- Closes the top of a robot's body under its tipping tray, and serves as the hatch to the electronics.
- Datum: the opening's centre, x toward the tray's hinge.
- Seat: a recess 367.4 x 459.4, corner radius 8.7, 2 deep, with a ledge 14 wide. M3 threads at (±173, ±219). The top should end flush.
- Two tray arms, together 33 wide about y 0, swing up through it. They reach from the hinge side in to x 116.
- The level tray's rubber feet press on it at (-130, ±138), right above steel bolt heads 10 across, with up to 550 N each.
- It must lift out although it lies flush. No finger may pass through it to the crank below.
- One per robot, 300 robots.

The recess asks for a flat plate 2 thick. Under the tray's feet it is squeezed between rubber and steel: 550 N on a 10 mm bolt head is about 6 MPa. Plastic could creep there and let the tray sink, so I choose 5052 sheet, laser-cut, countersunk and painted with the body.

At 366 x 458 it leaves a seam of 0.7 all round. Four countersunk M3 screws, 10 in from the edges, lie flush.

The arms get a slot 37 wide, 2 clear on each side, from x 113 out to the edge. As the slot is open at the edge, the deck lifts straight out once the tray is off, with the arms still in place. Its inner corners have a 2 mm radius.

A flush plate offers no grip, so two 5 mm holes at (150, ±90) take a hook. They are too small for a finger, and the level tray covers them.

CAD program (FreeCAD, mm):

```python
"""Deck."""

import FreeCAD as App
import Part
from FreeCAD import Vector

DECK_W = 366
DECK_L = 458
DECK_R = 8
DECK_INSET = 10
HOOK_D, HOOK_HOLES = 5, [(150, y) for y in (-90, 90)]  # a hook lifts the deck by them, and no finger goes in; they lie under the tray
SLOT_X = 113
SLOT_W = 37
SHEET = 2
CLEAR = {3: 3.4, 4: 4.5, 5: 5.5, 6: 6.6, 8: 9}
COUNTERSINK_M3 = 6.8
SIDES = (1, -1)


def grid(w, h, x=0, y=0):
    return [(x + sx * w / 2, y + sy * h / 2) for sx in SIDES for sy in SIDES]


DECK_SCREWS = grid(DECK_W - 2 * DECK_INSET, DECK_L - 2 * DECK_INSET)


def rounded_plate(w, h, r, x=0, y=0):
    plate = Part.makeBox(w, h, SHEET, Vector(x - w / 2, y - h / 2, 0))
    corners = [e for e in plate.Edges if e.BoundBox.ZLength > SHEET / 2]
    return plate.makeFillet(r, corners)


def make_deck():
    deck = rounded_plate(DECK_W, DECK_L, DECK_R)
    deck = deck.cut(rounded_plate(DECK_W - 2 * SLOT_X, SLOT_W, SHEET, x=DECK_W / 2))
    for x, y in HOOK_HOLES:
        deck = deck.cut(Part.makeCylinder(HOOK_D / 2, SHEET, Vector(x, y, 0)))
    sink = (COUNTERSINK_M3 - CLEAR[3]) / 2  # depth of a 90 degree countersink
    for x, y in DECK_SCREWS:
        deck = deck.cut(Part.makeCylinder(CLEAR[3] / 2, SHEET, Vector(x, y, 0)))
        deck = deck.cut(Part.makeCone(CLEAR[3] / 2, COUNTERSINK_M3 / 2, sink, Vector(x, y, SHEET - sink)))
    return deck.removeSplitter()


result = make_deck()
Part.show(result)
```
